The body is the grip of a hand-held thread bobbin holder, pinched between thumb and forefinger. It joins all the other parts. Datum: centre of its rear face, nose upward.

- Thread runs along the axis.
- A tube 2.4 mm across stands on the axis from 11.5 to 53.1 mm. Its lower mouth is rounded out to 1.8 mm.
- Two 1.2 mm spring wires enter the rear face 2.8 mm either side of the axis, 9 mm deep. Each has a flat 0.25 mm deep on its outer side, from 1.3 to 4.3 mm.
- A thumb slider, 12.4 × 6 mm, stops on the rear face.
- Loads: 10 N sideways on the tube at 55 mm; a twist of 52 N mm on each wire.
- Nothing above 30 mm, to keep the tip slender.
- The other parts weigh 13 g; the tool must weigh 18 to 35 g.
- Damp hands, acetone.
- 5,000 a year.

Weight and a secure hold on the wires decide the material. Stainless 304 gives about 11 g, where aluminium would give 4 g and leave the tool too light. It also bears crimping and resists damp.

The body is turned from bar to 13 mm across and 23.5 mm long, then milled. Two thumb flats, 6 mm apart to match the slider, run out toward the nose in ramps of 5 mm radius, the mill's own.

The tube's seat is 2.45 mm wide and 12 mm deep. The thread way below it is only 1.7 mm, which leaves a shoulder for the tube to stand on.

The wires are bonded in 1.25 mm blind holes. A twist of 52 N mm puts 2.6 MPa on the bond. A notch on each side thins the wall to 0.8 mm, so that a blade can press it into the wire's flat. That locks the wire against turning and pulling out.

CAD program (CadQuery, mm):

```python
"""Body. Rear face on z = 0, nose up."""

from math import radians, tan
import cadquery as cq

BODY_D, BODY_L, BODY_T = 13, 23.5, 6
NOSE_D, NOSE_L = 3.4, 12
FLAT_L, RAMP_R = 15, 5
BEVEL_L, BEVEL_ANGLE = 1.8, 15
REAR_CHAMFER = 0.4
NOTCH_W, NOTCH_L = 2, 4  # one on each side
CRIMP_WALL, BLADE_W, BLADE_L = 0.8, 1, 2.4  # floor of each notch, and the blade that crimps it onto the arm's root
CRIMP_GRIP = 0.04  # the crimped hole is so much smaller than the root, all round
SEAT_D, SEAT_L, SEAT_MOUTH_D = 2.45, 12, 2.8  # flat-bottomed seat in which the tube is bonded
WAY_D, WAY_MOUTH_D = 1.7, 2.4  # way for the thread through slider and body, clear of it all round
ROOT_D, ROOT_PITCH, ROOT_L, ROOT_MOUTH_D = 1.25, 5.6, 9, 1.8  # blind holes in which the arms are bonded
DRILL_POINT = 118
WIRE_D = 1.2
KEY_DEPTH = 0.25
NOTCH_X = (ROOT_PITCH + ROOT_D) / 2 + CRIMP_WALL
KEY_Z = NOTCH_L - BLADE_L / 2  # middle of the crimp


def point_length(d):
    """Length of a drill's point."""
    return d / 2 / tan(radians(DRILL_POINT / 2))


crimped = True

body = (
    cq.Workplane("XZ")
    .moveTo(NOSE_D / 2, BODY_L)
    .lineTo(0, BODY_L)
    .lineTo(0, 0)
    .lineTo(BODY_D / 2 - REAR_CHAMFER, 0)
    .lineTo(BODY_D / 2, REAR_CHAMFER)
    .lineTo(BODY_D / 2, BODY_L - NOSE_L)
    .tangentArcPoint((NOSE_D / 2, BODY_L), relative=False)
    .close()
    .revolve(360, (0, 0, 0), (0, 1, 0))
)

# thumb flats, each with a ramp at the nose and a bevel at the rear
flats = (
    cq.Workplane("YZ")
    .moveTo(BODY_D, FLAT_L + RAMP_R)
    .lineTo(BODY_D, 0)
    .lineTo(BODY_T / 2 - BEVEL_L * tan(radians(BEVEL_ANGLE)), 0)
    .lineTo(BODY_T / 2, BEVEL_L)
    .lineTo(BODY_T / 2, FLAT_L)
    .tangentArcPoint((BODY_T / 2 + RAMP_R, FLAT_L + RAMP_R), relative=False)
    .close()
    .extrude(BODY_D, both=True)
    .mirror("XZ", union=True)
)
body = body.cut(flats)

# tube seat and thread way
body = (
    body.faces(">Z").workplane(origin=(0, 0, BODY_L))
    .cskHole(SEAT_D, SEAT_MOUTH_D, 90, depth=SEAT_L)
)
body = (
    body.faces("<Z").workplane(origin=(0, 0, 0))
    .cskHole(WAY_D, WAY_MOUTH_D, 90)
    # root holes
    .rarray(ROOT_PITCH, 1, 2, 1)
    .cskHole(ROOT_D, ROOT_MOUTH_D, 90, depth=ROOT_L)
)
drill_point = cq.Solid.makeCone(ROOT_D / 2, 0, point_length(ROOT_D))
body = body.cut(
    cq.Workplane("XY", origin=(0, 0, ROOT_L))
    .rarray(ROOT_PITCH, 1, 2, 1)
    .eachpoint(lambda loc: drill_point.moved(loc), True)
)

# crimping notches
body = body.cut(
    cq.Workplane("XY")
    .rarray(BODY_D, 1, 2, 1)
    .slot2D(BODY_D - 2 * NOTCH_X, NOTCH_W)
    .extrude(NOTCH_L)
)

if crimped:
    # the blade dents each floor, and so closes the hole on the root and its flat
    crimp = cq.Workplane("XY", origin=(0, 0, KEY_Z))
    dents = crimp.rarray(2 * NOTCH_X, 1, 2, 1).box(2 * KEY_DEPTH, BLADE_W, BLADE_L)
    closed = (
        crimp.rarray(ROOT_PITCH, 1, 2, 1)
        .circle(ROOT_MOUTH_D / 2)
        .extrude(BLADE_L / 2, both=True)
    )
    roots = (
        crimp.rarray(ROOT_PITCH, 1, 2, 1)
        .circle((WIRE_D - CRIMP_GRIP) / 2)
        .extrude(BLADE_L / 2, both=True)
        .intersect(crimp.box(ROOT_PITCH + WIRE_D - 2 * KEY_DEPTH - CRIMP_GRIP, BODY_T, BLADE_L))
    )
    body = body.cut(dents).union(closed).cut(roots)

result = body
```
